- Passive end of a swimming robot's arm. The arm's root swings it, and it throws water backward.
- Datum: centre of its front face, z along the arm, -x toward the belly. The root curls toward -x and also leans along y.
- Mount: a 9 mm round face with a flat rubber peg, 5 mm (y) by 3 mm (x) at the foot, with rounded sides, 5 mm long and tapering by 4° a side.
- The vented root points 51° off the robot's swimming direction. With the root so, the tail should trail close to that direction.
- Swing: about 180° a second. The root gives about 4.6 N mm.
- Tank walls limit the length to 130 mm.
- It must give way in every direction when tails meet.
- 40 a year.

Drag moment rises steeply with length, so I stop at 100 mm, well inside the room allowed. The core narrows from 9 mm to 1.2 mm, which makes the tip the most limp part: it lags in the stroke and folds away when tails touch.

A round tail would slip through the water. Four fins in a cross, up to 9 mm over their edges, catch it in a curl and in a lean alike. Over most of the length they thin from 2.2 mm at the foot to 1.3 mm at the edge, which also gives draft.

The first 11 mm are straight, to hold the peg in a socket with 0.15 mm of bond all round. The rest bends by 44° toward the belly. From a root at 51°, the tip then trails 7° off the swimming direction.

The material is silicone of Shore 00-30, soft enough to bend with the water. The mould parts in the plane of the curve, a loose core forms the socket, and the vent is at the tip.

CAD program (CadQuery, mm):

```python
"""Tail. Soft silicone, Shore 00-30: the paddle that makes the thrust."""

import math
import cadquery as cq

BOND = 0.15  # film of fresh silicone in a seat, more than the moulds scatter
ROOT_TIP_D = 9
TAIL_L = 100
TAIL_BEND, TAIL_STRAIGHT = 44, 11  # the limp tail is cast in the curve in which it trails through the water
TENON_W, TENON_T, TENON_L, TENON_DRAFT = 5, 3, 5, 4  # it centres the tail and sets its curve in the plane of the curl
FIN_FOOT_T, FIN_EDGE_T, FIN_SHARE = 2.2, 1.3, 0.6  # near the tip, a fin's foot is this share of the core
TAIL_ROWS = [  # (along the tail, core diameter, width across the fins)
    (0, ROOT_TIP_D, ROOT_TIP_D), (10, 8.2, 8.4), (20, 7.4, 8.5), (30, 6.7, 8.8), (40, 6, 9), (50, 5.3, 9), (60, 4.6, 8.8),
    (70, 3.9, 8.3), (79, 3.3, 7.5), (87, 2.8, 6.2), (93, 2.3, 4.6), (97, 2, 3), (99, 1.7, 2), (TAIL_L, 1.2, 1.2),
]


def on_tail(s):
    """The place at s on the tail's centre line, which starts straight and then bends evenly toward -x."""
    straight, radius = min(s, TAIL_STRAIGHT), (TAIL_L - TAIL_STRAIGHT) / math.radians(TAIL_BEND)
    bend = cq.Location((-radius, 0, straight), (0, 1, 0), -math.degrees((s - straight) / radius))
    return bend * cq.Location((radius, 0, 0))


def tenon(more=0):
    """The tail's flat, tapered tenon; more is added all round."""
    return (
        cq.Workplane("XY")
        .slot2D(TENON_W + 2 * more, TENON_T + 2 * more, 90)
        .extrude(TENON_L + more, taper=TENON_DRAFT)
        .faces(">Z")
        .edges()
        .fillet(TENON_T / 4)
    )


def tail_section(core_d, width):
    """A round core with four drafted fins in a cross; where the width is the core's, it is round."""
    core, edge = core_d / 2, width / 2
    foot = min(FIN_FOOT_T, FIN_SHARE * core_d) / 2
    land = foot * FIN_EDGE_T / FIN_FOOT_T
    at_foot, at_edge = math.sqrt(core**2 - foot**2), math.sqrt(edge**2 - land**2)
    middle = core * math.sqrt(0.5)  # halfway round the core between two fins
    points = [(at_edge, -land), (edge, 0), (at_edge, land), (at_foot, foot), (middle, middle), (foot, at_foot)]
    section = cq.Workplane("XY").moveTo(at_foot, -foot)
    for _ in range(4):
        a, b, c, d, e, f = points
        section = section.lineTo(*a).threePointArc(b, c).lineTo(*d).threePointArc(e, f)
        points = [(-y, x) for x, y in points]  # a quarter turn on to the next fin
    return section.close().val()


sections = [tail_section(core_d, width).moved(on_tail(s)) for s, core_d, width in TAIL_ROWS]
mortise = tenon(BOND)

result = cq.Workplane(obj=cq.Solid.makeLoft(sections)).cut(mortise)
```
